Design the stop block that ends the travel of a motor-driven stage in both directions. It hangs under the stage and meets a plastic buffer at either end.
- Travel between the stops: 225 mm.
- The buffers are 12 mm across and 8 mm high. They stand on a deck 16 mm below the stage, 257 mm apart between centres, in a line 70 mm right of the machine's middle.
- In the same line the stage's underside has two M3 threads, 8 mm deep and 10 mm apart along the travel.
- Screw heads on the deck lie in the block's path and rise 2.65 mm. The loaded stage may sag by an estimated 0.4 mm.
- Sideways, a guard stands 63.5 mm from the machine's middle and a drag chain 83 mm.
- The stage weighs 6 kg with a full cassette and moves at 100 mm/s. In microsteps the motor can push with up to 0.7 × 0.42 N m / 12 mm, or about 24 N.
- Clean, dry air at 18 to 26 °C.
- 60 a year.

With one block between two buffers, its length sets the travel: 257 − 12 − 225 = 20 mm. I mill it from 6061-T6, which holds that length without adjustment, and anodise it. The buffers are the soft partners, so the block needs no padding.

Its height is a compromise. The buffers' tops lie 8 mm under the stage and the screw heads 13.35 mm. At 12.5 mm the block overlaps the buffers by 4.5 mm and passes the heads with 0.85 mm, more than the expected sag.

A stop at full speed brings ½ × 6 × 0.1² = 0.03 J; its peak force depends on the buffers and is to be tested. The motor's steady 24 N acts about 10 mm under the stage and makes 0.25 N m. The farther of two M3 screws is 15 mm from the block's end and takes 17 N.

The screws enter from below with sunk heads, which would otherwise hit those on the deck. The 10 mm width leaves 1.75 mm of wall beside each counterbore.

The model, in FreeCAD:

```python
"""Stage dog. The origin is the middle of its top face, which lies against the stage, 70 mm right of the machine's middle; y runs along the travel and z up."""

import FreeCAD as App
import Part
from FreeCAD import Vector

DOWN = Vector(0, 0, -1)
SIDES = (-1, 1)
CLEAR = {2: 2.4, 3: 3.4, 4: 4.5, 5: 5.5, 6: 6.6, 8: 9}
COUNTERBORE = {3: 6.5, 4: 8, 5: 10, 6: 11}
SUNK = {m: m + 0.5 for m in COUNTERBORE}
DOG = (10, 20, 12.5)
DOG_SCREW_DY = 5


def on(way, points):
    """Places on a face that looks along way."""
    return [(Vector(*point), way) for point in points]


def bored(shape, places, d, depth):
    return shape.cut([Part.makeCylinder(d / 2, depth, point, way * -1) for point, way in places])


def counterbored(shape, places, m, depth):
    shape = bored(shape, places, CLEAR[m], depth)
    return bored(shape, places, COUNTERBORE[m], SUNK[m])


dog = Part.makeBox(*DOG, Vector(-DOG[0] / 2, -DOG[1] / 2, -DOG[2]))
dog = counterbored(dog, on(DOWN, [(0, t * DOG_SCREW_DY, -DOG[2]) for t in SIDES]), 3, DOG[2])

result = dog.removeSplitter()
Part.show(result)
```
